A 20 kg steel drop weight hangs under a submersible from a 6 pin that runs athwartships through a block, 22.5 above the block's underside; the weight enters by a 10.4 hole from below and must fall free when the pin is drawn. This piece joins the weight to the pin, using two M6 threads in the weight's top, 14 ahead of and behind the hole's axis. The weight, 225 long and 140 wide, goes up into a pocket that leaves it 4 of play on every side. On deck the weight is jacked up blind until it stops against the block, and the pin must then slide in without searching; the crane can double the load, sea water is all round, and four are needed a year.

Jacking up blind means the piece must set the eye's height and direction by itself. A flange of 44 × 5 does the first. When it meets the block, the eye's centre is 22.5 above it, in line with the pin, whatever the weight's thickness. Two countersunk M6 screws do the second, as they fix the eye square to the weight, and the pocket keeps the weight within 3 degrees of square to the pin. Over the width of the stem that is 0.5, which the eye's play takes up.

The stem is 10, in a hole of 10.4, with a tapered tip to find its way in. The eye is 7 for a pin of 6, so the pin enters freely and the weight then settles by 0.5, clear of the block.

Beside the eye 14.8 mm² of stem is left. At 400 N that is 27 MPa.

It is turned in one piece from stainless 316 bar, and the eye and screw holes are drilled in one jig, which keeps them square.

The model, in OpenSCAD:

```openscad
// Hanger. The flange sets the eye's height, whatever the thickness of the weight, and its two screws set the eye square to the weight.

$fn = 96;

HANGER_FLANGE = [44, 5];
HANGER_LIFT = 0.5;  // a weight that is lifted so far, until the flange meets the block, has its eye in line with the pin
RELEASE = [60, 260, 45];
PIN_D = 6;
HANGER_D = 10;
CLEARANCE = 6.6;  // M6
COUNTERSINK = 13.6;
eps = 1;

HANGER_EYE = HANGER_FLANGE[1] + RELEASE[2] / 2;  // its origin is in the weight's top face
HANGER_BOLT = 14;

module hanger() {
    rotate_extrude()
        polygon([
            [0, 0],
            [HANGER_FLANGE[0] / 2, 0],
            [HANGER_FLANGE[0] / 2, HANGER_FLANGE[1]],
            [HANGER_D / 2, HANGER_FLANGE[1]],
            [HANGER_D / 2, HANGER_EYE + 9],
            [HANGER_D / 2 - 2, HANGER_EYE + 13],
            [0, HANGER_EYE + 13]
        ]);
}

// A countersunk clearance hole, down from z = 0.
module sunk_hole(d, depth, mouth) {
    rotate_extrude()
        polygon([
            [0, -depth - eps],
            [d / 2, -depth - eps],
            [d / 2, -(mouth - d) / 2],
            [mouth / 2, 0],
            [mouth / 2, eps],
            [0, eps]
        ]);
}

module hanger_bolts() {
    for (side = [1, -1])
        translate([side * HANGER_BOLT, 0, HANGER_FLANGE[1]])
            sunk_hole(CLEARANCE, HANGER_FLANGE[1], COUNTERSINK);
}

module hanger_holes() {
    translate([0, 0, HANGER_EYE])
        rotate([90, 0, 0])
            cylinder(d = PIN_D + 2 * HANGER_LIFT, h = HANGER_D + 2 * eps, center = true);
    hanger_bolts();
}

difference() {
    hanger();
    hanger_holes();
}
```
